This part hangs a 165 g motor under the roof of a sealed underwater pod and must carry off the motor's 8 W, as there is no air flow. The roof is 3.2 mm of plastic (0.2 W/m·K) with water above.

Datum: motor axis, z = 0 on its face, mm. The motor has a 13 mm pilot and M3 holes at (0, ±12.5). The roof's underside is at z 9.8. It has screw holes for 2.9 mm screws at (44.1, 14.2), (-32.6, 17.6), (-7.7, -42.5) and (27.5, -42.5), and 2.9 mm pegs at (-32.1, -26) and (45.9, -26). The pod's axis is at (9.9, 0); its wall has a radius of 58.9, and a gear 33 across turns about it from z 5.5 up. The 9.9 sets the gear mesh. Cells fill the room beyond y = 29, and a sensor board hangs from bosses at (59.4, ±11.5).

Yearly need: 50,000.

Heat decides the shape. Aluminium 3003, 2 mm thick, conducts well and draws easily, so one pressing can be both mount and heat spreader.

The motor's face bears on the underside of a shallow pan, whose sloping wall rises 7.8 mm round the gear to a wide brim. The brim lies flat on the roof over about 40 cm². Through 3.2 mm of plastic, 8 W then cost about 32 K; a narrow brim would raise that in proportion.

The outline has a radius of 57.5 mm about the pod's axis. It is cut straight at y = 24 to clear the cells and notched for the sensor board.

A 3 mm hole and a 3 x 4.5 mm slot fit the pegs and fix the gears' centre distance. The roof screws only clamp, so their holes are 3.4 mm. All holes are pierced after drawing, which keeps them in line.

CAD program (CadQuery, mm):

```python
"""Motor bracket. A drawn pan with a wide brim, cut away at the pack and at the Hall board's bosses."""

from math import cos, hypot, radians, sin, tan
import cadquery as cq

WALL = 3.2
CLEARANCE = 3.2
MOUNT_Z = 96
MODULE = 0.6
PINION_TEETH = 12
RING_TEETH = 45
MOTOR_Z = 83
MOTOR_PILOT = 13
MOTOR_HOLES = 25
MOTOR_X = -MODULE * (RING_TEETH - PINION_TEETH) / 2
BRACKET_T, BRACKET_R, BRACKET_BACK = 2, 57.5, 24  # 40 cm2 of it lie on the wetted roof, in thermal compound, and carry the motor's 8 W away
PAN_R, PAN_ANGLE, PAN_BEND, BRACKET_Z = 26.5, 60, 4, MOUNT_Z - WALL - BRACKET_T
BRACKET_SCREWS = [(37, 22.5), (46, 157.5), (46, 247.5), (46, 292.5)]  # radius and angle, under the roof's ribs
HOLE_PEG, SLOT_PEG, PEG_D, PEG_SLOT_L = (-42, -26), (36, -26), 3, 4.5  # they locate the bracket, and so the gears' mesh
HALL_AT = (49.5, 0, 79)
HALL_W = 32


def polar(r, angle):
    return r * cos(radians(angle)), r * sin(radians(angle))


def turned(*corners):
    """A section (r, z), or (r, z, radius) where a corner is rounded, revolved about z."""
    points = [c[:2] for c in corners]
    section = cq.Sketch().polygon(points + points[:1])
    for r, z, radius in (c for c in corners if len(c) == 3):
        section = section.reset().vertices(cq.selectors.NearestToPointSelector((r, z, 0))).fillet(radius)
    return cq.Workplane("XZ").placeSketch(section.reset()).revolve(360, (0, 0, 0), (0, 1, 0))


def bracket_screws():
    return [polar(*place) for place in BRACKET_SCREWS]


def pan_faces(reach):
    """The bracket's lower and upper face as (r, z) about the motor, from the motor's face."""
    rise, shift, outer = BRACKET_Z - MOTOR_Z, BRACKET_T * tan(radians(PAN_ANGLE / 2)), PAN_BEND + BRACKET_T
    brim = PAN_R + rise / tan(radians(PAN_ANGLE))
    return ([(0, 0), (PAN_R, 0, outer), (brim, rise, PAN_BEND), (reach, rise)],
            [(0, BRACKET_T), (PAN_R - shift, BRACKET_T, PAN_BEND), (brim - shift, rise + BRACKET_T, outer), (reach, rise + BRACKET_T)])


def bracket_holes():
    """x and y from the motor's axis, and the diameter."""
    return [(0, 0, MOTOR_PILOT + 0.1), *[(0, s * MOTOR_HOLES / 2, CLEARANCE) for s in (1, -1)],
            *[(x - MOTOR_X, y, CLEARANCE + 0.2) for x, y in bracket_screws()], (HOLE_PEG[0] - MOTOR_X, HOLE_PEG[1], PEG_D)]


lower, upper = pan_faces(2 * BRACKET_R)
height = MOUNT_Z - MOTOR_Z
back = cq.Workplane("XY").center(0, BRACKET_BACK + 50).rect(200, 100).extrude(height)
notch = (
    cq.Workplane("XY")
    .center(HALL_AT[0] - MOTOR_X - 5 + 20, 0)
    .rect(40, HALL_W + 1)
    .extrude(height)
    .edges("|Z")
    .fillet(4)
)
plan = (
    cq.Workplane("XY")
    .center(-MOTOR_X, 0)
    .circle(BRACKET_R)
    .extrude(height)
    .cut(back)
    .cut(notch)
    .edges("|Z")
    .filter(lambda e: abs(hypot(e.Center().x + MOTOR_X, e.Center().y) - BRACKET_R) < 0.01)
    .fillet(2)
)
for x, y, d in bracket_holes():
    plan = plan.cut(cq.Workplane("XY").center(x, y).circle(d / 2).extrude(height))
plan = plan.cut(
    cq.Workplane("XY").center(SLOT_PEG[0] - MOTOR_X, SLOT_PEG[1]).slot2D(PEG_SLOT_L, PEG_D).extrude(height)
)

result = turned(*lower, *upper[::-1]).intersect(plan)
```
